This circuit board joins the controller, leads and supply of a small robot, and hangs inside its head. View it from the parts side, origin on the robot's centre, y rearward.

- Four bosses for 2 mm tapping screws at x ±22, y -14 and 29.
- Ranger board, 45 mm wide, upright, its back at y -30.6. Our board must hold it forward. Chips within x ±16 stand 1.5 mm out of that back, a pin header within x ±5.1 stands 2.54 mm out, and our board is fitted past them from below.
- On its way in from below it passes a band on the rear wall, at y 34.1, and two legs on each side wall, their inner faces at x ±26.5; side walls at x ±29.6.
- Controller: 43.2 x 17.8, two rows of 15 pins at 2.54 pitch, 15.24 apart, in socket strips. Its USB faces rearward at x -6.
- Sockets: two 3-way, one 4-way and one 2-way at 2.5 pitch with 0.64 square posts; one 2-way at 2.0 pitch with 0.5 posts.

Supply current reaches 1.5 A. Indoors, 100 a year.

The board does two jobs: it carries the circuit and it locks the ranger in place. It is 1.6 mm FR4, 52 x 64.4 mm, which passes the rear band with 0.3 mm to spare and the legs with 0.5 mm a side.

A bay 39 mm wide and 3.5 mm deep in the front edge lets the board pass the ranger's chips and pin header. The two ears left beside it bear on the last 3 mm at each end of the ranger's board. The screw holes are 2.7 mm for 2 mm screws, so the board can be pushed against the ranger before it is tightened.

The controller's rows are centred at x -6, y 11, which brings its USB to the rear. The servo and ranger sockets lie in front of it, the battery and switch sockets beside it. Lead holes are 1 mm for the strips and 0.64 mm posts, and 0.75 mm for the smaller posts.

The model, in build123d:

```python
"""Carrier board."""

from collections import namedtuple
from build123d import *

FIT = 0.2  # a side, between a print and what is pushed into it
ROOM = 0.3  # a side, round a bought unit that drops in
BODY_L = 79
BODY_WALL = 1.6
END_Y = BODY_L / 2 - BODY_WALL
HEAD_L = 2 * (END_Y - FIT)
STEP_DEPTH = 1.2
TAB_ROOT = 2.4
TAB_Y = HEAD_L / 2 - STEP_DEPTH  # outer face
TAB_BACK = TAB_Y - TAB_ROOT
CAN_L = 12
CAN_OUT = 6.5
PCB_T = 1.6
RANGER_Y = -HEAD_L / 2 - CAN_OUT + CAN_L  # the board's front
BOARD_W, BOARD_FRONT, BOARD_REAR = 52, RANGER_Y + PCB_T, TAB_BACK - ROOM
BOARD_HOLES = [(x, y) for x in (-22, 22) for y in (-14, 29)]
BOARD_HOLE_D = 2.7
BOARD_CORNER, BAY_CORNER = 2, 1
BOARD_BAY = (39, 3.5)  # in the front edge: it passes the ranger's chips, and the two ears beside it hold the ranger in
GRID, LEAD_HOLE = 2.54, 1
POST = 0.64
NANO_AT = (-6, 11)
NANO_ROWS = 15.24
NANO_PINS = 15
Series = namedtuple("Series", "pitch end depth height floor wall post post_top hole cavity plug_h")
XH = Series(pitch=2.5, end=2.45, depth=5.75, height=7, floor=2, wall=0.85, post=POST, post_top=6, hole=LEAD_HOLE, cavity=1.6, plug_h=7.8)
PH = Series(pitch=2, end=1.95, depth=4.5, height=6, floor=1.5, wall=0.55, post=0.5, post_top=5, hole=0.75, cavity=1.4, plug_h=6.5)
Port = namedtuple("Port", "at series ways")
SERVO_PORT = {-1: Port((13, -16), XH, 3), 1: Port((-13, -16), XH, 3)}
RANGER_PORT, BATTERY_PORT, SWITCH_PORT = Port((0, -21), XH, 4), Port((19, -5), XH, 2), Port((19, 4), PH, 2)

# Under the head's roof
with BuildPart() as board:
    with BuildSketch():
        with Locations((0, (BOARD_FRONT + BOARD_REAR) / 2)):
            RectangleRounded(BOARD_W, BOARD_REAR - BOARD_FRONT, BOARD_CORNER)
        with Locations((0, BOARD_FRONT)):
            RectangleRounded(BOARD_BAY[0], 2 * BOARD_BAY[1], BAY_CORNER, mode=Mode.SUBTRACT)
        with Locations(*BOARD_HOLES):
            Circle(BOARD_HOLE_D / 2, mode=Mode.SUBTRACT)
        with Locations(NANO_AT), GridLocations(NANO_ROWS, GRID, 2, NANO_PINS):
            Circle(LEAD_HOLE / 2, mode=Mode.SUBTRACT)
        for at, series, ways in (*SERVO_PORT.values(), RANGER_PORT, BATTERY_PORT, SWITCH_PORT):
            with Locations(at), GridLocations(series.pitch, 0, ways, 1):
                Circle(series.hole / 2, mode=Mode.SUBTRACT)
    extrude(amount=PCB_T)

result = board.part
```
